Between the output bearing and the fixed gear ring of a robot joint we need a housing that centres both and clamps the bearing. Call the rear face of the bearing's outer ring zero.

In front, the bearing's housing has a 55.01 mm bore and ends at 1.35 mm; the two housings must not touch. The outer ring's face is free for clamping outside 43 mm. Behind, the gear ring's face lies at 9 mm, and its 54.99 mm spigot reaches forward to 7.5 mm.

A flexible gear cup turns inside. It is 50.8 mm over its teeth, its closed end is at 3 mm, and its rim swells by 0.25 mm on the radius as it works. A 34 mm boss leads forward from it.

Twelve M3 screws pass through on a 62 mm circle, the first at 15°, with about 2.3 kN each. Three 3 mm spring pins on the same circle, at 90°, 210° and 330°, carry a 107 N m peak. The joint slides into a 70 mm bore. Quantity: 2,400 a year.

I make it a turned ring of 7075-T6, 69 mm across and 9 mm long, with a pilot at each end.

The front spigot is 55.00 mm to js6 and 1.5 mm long. It meets the bearing at zero, while its shoulder stays 0.15 mm off the other housing, so the full screw force goes into the outer ring. Twelve screws at 2.3 kN on the spigot's face, 48 to 54.6 mm across, give about 52 MPa.

The rear pilot is 55 mm to JS6 and 1.7 mm deep, 0.2 mm more than the gear ring's spigot. Between the pilots the room is 52 mm across: 0.6 mm beside the teeth, so 0.35 mm stays when the cup swells. Its floor lies at 2.5 mm, 0.5 mm from the cup's end.

The screw holes are 3.4 mm, with 1.8 mm of metal on either side. The pin holes are 3 mm, so that the spring pins grip without play.

The model, in CadQuery:

```python
"""Large gear housing. Z runs rearward, and the rear face of the bearing's outer ring, zero in the brief, lies at z = 22.5."""

import math
import cadquery as cq

SPIGOT = 1.5
CLEAR = {2: 2.4, 2.5: 2.8, 3: 3.4, 4: 4.5, 6: 6.6}
GAP = 0.5

# the large joint module
d, flange, lip = 70, 9, 3
roller, seal = (30, 55, 10, 8.36), (38, 48)
teeth_d, pilot, cup, spline = 50.8, 55, 16, 7
ring_bolts = (12, 3, 30, 62)
ring_pins = (3, 3, 20, 90)

# stations of its stack
z_nose = flange + GAP
z_bearing = z_nose + lip
z_boss = z_bearing + roller[2]
z_motor = z_boss + cup
z_spline = z_motor - spline
case = d - 1


def broken(points):
    """An outline of (radius, z) corners; a third number is the chamfer of that corner."""
    out = []
    for before, corner, after in zip(points[-1:] + points[:-1], points, points[1:] + points[:1]):
        if len(corner) == 2:
            out.append(corner)
            continue
        for other in (before, after):
            f = corner[2] / math.dist(corner[:2], other[:2])
            out.append((corner[0] + f * (other[0] - corner[0]), corner[1] + f * (other[1] - corner[1])))
    return out


def gear_housing_outline():
    spigot, cup_r, floor = roller[1] / 2, teeth_d / 2 + 0.6, z_spline - SPIGOT - 0.2
    return [(seal[1] / 2, z_boss), (spigot, z_boss, 0.2), (spigot, z_boss + SPIGOT), (case / 2, z_boss + SPIGOT, 0.3), (case / 2, z_spline, 0.3),
            (pilot / 2, z_spline, 0.3), (pilot / 2, floor), (cup_r, floor), (cup_r, z_boss + 2.5, 1.1), (seal[1] / 2, z_boss + 2.5)]


housing = (
    cq.Workplane("XZ")
    .polyline(broken(gear_housing_outline()))
    .close()
    .revolve(360, (0, 0), (0, 1))
    .faces(">Z")
    .workplane(origin=(0, 0, 0))
    .polarArray(ring_bolts[3] / 2, 180 / ring_bolts[0], 360, ring_bolts[0])
    .hole(CLEAR[ring_bolts[1]])
    .faces(">Z")
    .workplane(origin=(0, 0, 0))
    .polarArray(ring_bolts[3] / 2, ring_pins[3], 360, ring_pins[0])
    .hole(ring_pins[1])
)

result = housing
```
